A pair of brackets holds the swinging guide of a rod that ends the travel of a lifting arm. Take the guide's pivot axis as datum. Each bracket grows from the vertical front face of a crossbar 135 mm behind the axis; that face is 50 mm high, from 10 to 60 mm above it. The guide is 97 mm long and swings between the two brackets on shoulder screws, 20 mm in diameter with 25 mm of shoulder. If the full load is lost at the top of the lift, the rod pulls up with 25 kN, shared equally. The yearly need is 300.

Each bracket is a cantilever with 12.5 kN at its eye, 135 mm from the crossbar. The root is the weakest section. At 20 mm thick and the crossbar's full 50 mm high it sees 12,500 x 135 / 8,333 = 202 MPa. S355 takes that for a rare event, while S235 would have little left.

From the root the plate deepens towards the eye, because the pivot lies below the crossbar. Around the 20 mm hole at least 22 mm of metal remains, and the pressure on the screw is 31 MPa.

The plate uses 20 of the shoulder's 25 mm, so the screw tightens against the guide and turns with it in the bracket. The outline is laser cut. The hole is drilled and reamed after welding, in line with its partner, since the guide would bind if the two were askew.

The part in build123d (millimetres):

```python
"""Limiter bracket."""

from collections import namedtuple
from build123d import *

SADDLE, SADDLE_Z = (180, 380, 50), 2335
UPRIGHT_Z = SADDLE_Z + SADDLE[2]
GUIDE_X = 225
GUIDE_Z = 2325
GUIDE_EYE = 32
GUIDE_BRACKET_T = 20
RodEnd = namedtuple("RodEnd", "bore head wide long shank thread deep")
LIMITER_EYE = RodEnd(20, 50, 25, 77, 30, 20, 35)


def outline(points):
    """In the open sketch: a polygon, whichever way its corners run."""
    area = sum(a[0] * b[1] - a[1] * b[0] for a, b in zip(points, [*points[1:], points[0]]))
    Polygon(*(points if area > 0 else points[::-1]), align=None)


def holes(d, *centres):
    with Locations(*(centres or [(0, 0)])):
        Circle(d / 2, mode=Mode.SUBTRACT)


root = SADDLE[0] / 2 - GUIDE_X
with BuildPart() as part:
    with BuildSketch() as side:
        outline([(root, SADDLE_Z - GUIDE_Z), (-GUIDE_EYE, -GUIDE_EYE), (GUIDE_EYE, -GUIDE_EYE), (GUIDE_EYE, GUIDE_EYE), (root, UPRIGHT_Z - GUIDE_Z)])
        fillet(side.vertices().group_by(Axis.X)[-1], 25)
        holes(LIMITER_EYE.bore)
    extrude(amount=GUIDE_BRACKET_T)

result = part.part
```
